- Turns with a slewing boom. It trips a switch near each end of the slew, then meets a fixed stop.
- Lies on the slewing ring's inner ring: bore 180 mm, eight M12 on Ø206 (first at 22.5° from the boom), Ø8 dowel on the same circle at 90°.
- A spacer clamps it from above with a Ø236 face. The spacer's Ø179.9 spigot passes down into the ring.
- In fixed angles the boom travels from −72° to 248°.
- Stop: centred at 90°, 36 mm wide, inner face 153 mm from the axis.
- Switches: inductive, M18, 5 mm range, at radius 163 mm, at 79° and 101°, faces 3 mm below the ring's top face.
- Switches trip about 1.5° before each end; the stop acts 2° beyond.
- Slew torque at the stop: 1,640 N m.
- Room: guard wall 176 mm from the axis; chain 11 mm above the ring's face.
- Damp, dusty; 60 a year.

One lobe can serve both switches and both faces of the stop. At mid-travel the boom points to 88° and the lobe must lie opposite the stop, at 270°, so it sits 182° from the boom.

At the hard stop the lobe's centre line is 18° from the stop's. The stop's inner corner is then 153 sin 18° − 18 cos 18° = 30 mm from that line. So the lobe is 60 mm wide. It ends at 171 mm, over nearly all of the switches' faces; its corners reach 173.6 mm, inside the guard.

The disc is laser-cut from 6 mm S355, tumbled and zinc plated. The stop pushes with 1,640 / 0.151 = 10.9 kN. The lobe's sides meet the Ø236 hub 114 mm out along the lobe, so the lever is 37 mm. On a 60 × 6 mm root that is about 110 MPa. Six millimetres also stays under the chain.

The bore is 180.4 mm, to pass the spigot freely. The screw holes are 13.5 mm and the dowel hole 8.5 mm.

Screws and dowel also match with the disc upside down, but the lobe then sits at 358° from the boom instead of 182°. The stop then blocks mid-travel, and nothing keeps the boom from the mast, which stands at 270°. So the lobe's upper face (z = 6 mm in the program) bears the word TOP, engraved by the laser 10 mm high and 0.2 mm deep, so that it outlasts tumbling and zinc. It starts 132 mm from the axis, outside the Ø236 spacer, so the fitter can still read it with the spacer in place.

The part in CadQuery (millimetres):

```python
"""Cam disc."""

from math import cos, radians, sin
import cadquery as cq

SLEW_RANGE = (-72, 248)
CLEAR = {4: 4.5, 5: 5.5, 6: 6.6, 8: 9, 10: 11, 12: 13.5}
RING_BORE = 180
RING_INNER_PCD = 206
RING_BOLTS = 8
DOWEL = 8
HUB_D = 236
CAM_T = 6
LOBE_R = 171
LOBE_W = 60
SEAT_PLAY = 0.4
MARK_R, MARK_DEPTH = 145, 0.2
MARK = [(-9, 4.25, 7, 1.5), (-9, 0, 1.5, 10),  # the strokes of T, O and P: centre, width and height
        (-2.75, 0, 1.5, 10), (2.75, 0, 1.5, 10), (0, 4.25, 7, 1.5), (0, -4.25, 7, 1.5),
        (6.25, 0, 1.5, 10), (9, 4.25, 7, 1.5), (9, -0.25, 7, 1.5), (11.75, 2, 1.5, 6)]


def polar(r, angle):
    return r * cos(radians(angle)), r * sin(radians(angle))


def bolt_circle(d):
    return [polar(d / 2, 360 * (k + 0.5) / RING_BOLTS) for k in range(RING_BOLTS)]


DOWEL_AT = (0, RING_INNER_PCD / 2)
LOBE_ANGLE = 270 - sum(SLEW_RANGE) / 2

lobe = (
    cq.Workplane("XY")
    .box(LOBE_R, LOBE_W, CAM_T, centered=(False, True, False))
    .rotate((0, 0, 0), (0, 0, 1), LOBE_ANGLE)
)
cam = (
    cq.Workplane("XY")
    .circle(HUB_D / 2)
    .extrude(CAM_T)
    .union(lobe)
)

holes = (
    cq.Workplane("XY")
    .circle((RING_BORE + SEAT_PLAY) / 2)
    .pushPoints(bolt_circle(RING_INNER_PCD))
    .circle(CLEAR[12] / 2)
    .pushPoints([DOWEL_AT])
    .circle((DOWEL + 0.5) / 2)
    .extrude(CAM_T)
)
cam = cam.cut(holes)

# TOP, engraved in the lobe's upper face: upside down the disc would fit too
mark = cq.Workplane(
    cq.Plane((*polar(MARK_R, LOBE_ANGLE), CAM_T), (*polar(1, LOBE_ANGLE), 0), (0, 0, 1))
)
for x, y, width, height in MARK:
    mark = mark.moveTo(x, y).rect(width, height).extrude(-MARK_DEPTH)

result = cam.cut(mark)
```
